- A cover over switch contacts that stay live at 600 V while someone changes fuses nearby. It must keep fingers out.
- It rests on the level tops of a moulded base's walls. Datum: midway between two posts, 49.5 mm apart and about 9 mm square at the top.
- The walls enclose an area 149 mm wide, from 7 mm above the posts' line to 34 mm below it. Live blade tips come to 11 mm under this plane.
- Three switch chambers swing through the plane, centred at 0 and ±49.5 mm. Each is 15 mm wide and reaches up to 9 mm below the posts' line. Its column is 32 mm wide and reaches up to 25 mm below the line.
- Arcs are drawn close by, in the chambers.
- 2,000 a year.

The walls already end in one plane, so a flat sheet will do, and it can go on after the contacts are in. Vulcanised fibre insulates, stands a nearby arc and cuts cleanly with a steel-rule die, which is a cheap tool for 2,000 a year. I take 1.5 mm.

The sheet is 148 mm wide and 41 mm high, so it covers the walled area almost to its edges. Three stepped notches open from the lower edge for the chambers. The narrow part is 21 mm wide, 3 mm clear at each side, and ends 5.5 mm below the posts' line. The wide part is 35 mm, 1.5 mm clear of the column at each side, and ends 22.5 mm below the line. A plain notch wide enough for the column all the way up would leave 10 mm beside each chamber.

Corners are rounded to 2 mm. Two 4 mm holes take tapping screws into the posts.

The part in OpenSCAD (millimetres):

```openscad
// Line shield. Roof over the line contacts, which stay live; the chambers swing through its notches.

$fn = 96;

PITCH = 49.5;
POLES = [-PITCH, 0, PITCH];
SHIELD_Z = 304;
SHIELD_T = 1.5;
SWITCH_Z = 272;
CHAMBER_T = 7.5;
COLUMN_T = 16;

eps = 0.01;
edge = SWITCH_Z - SHIELD_Z - 2;

// Rounds all corners of a profile, outer and inner.
module rounded(r) {
    offset(r = -r) offset(delta = r)
        offset(r = r) offset(delta = -r)
            children();
}

module plan() {
    difference() {
        translate([-74, edge]) square([2 * 74, 7 - edge]);
        for (x = POLES) translate([x, edge]) {
            square([2 * CHAMBER_T + 6, 57], center = true);
            square([2 * COLUMN_T + 3, 23], center = true);
        }
    }
}

difference() {
    linear_extrude(SHIELD_T) rounded(2) plan();
    for (x = [-PITCH / 2, PITCH / 2])
        translate([x, 0, -eps]) cylinder(h = SHIELD_T + 2 * eps, r = 4 / 2);
}
```
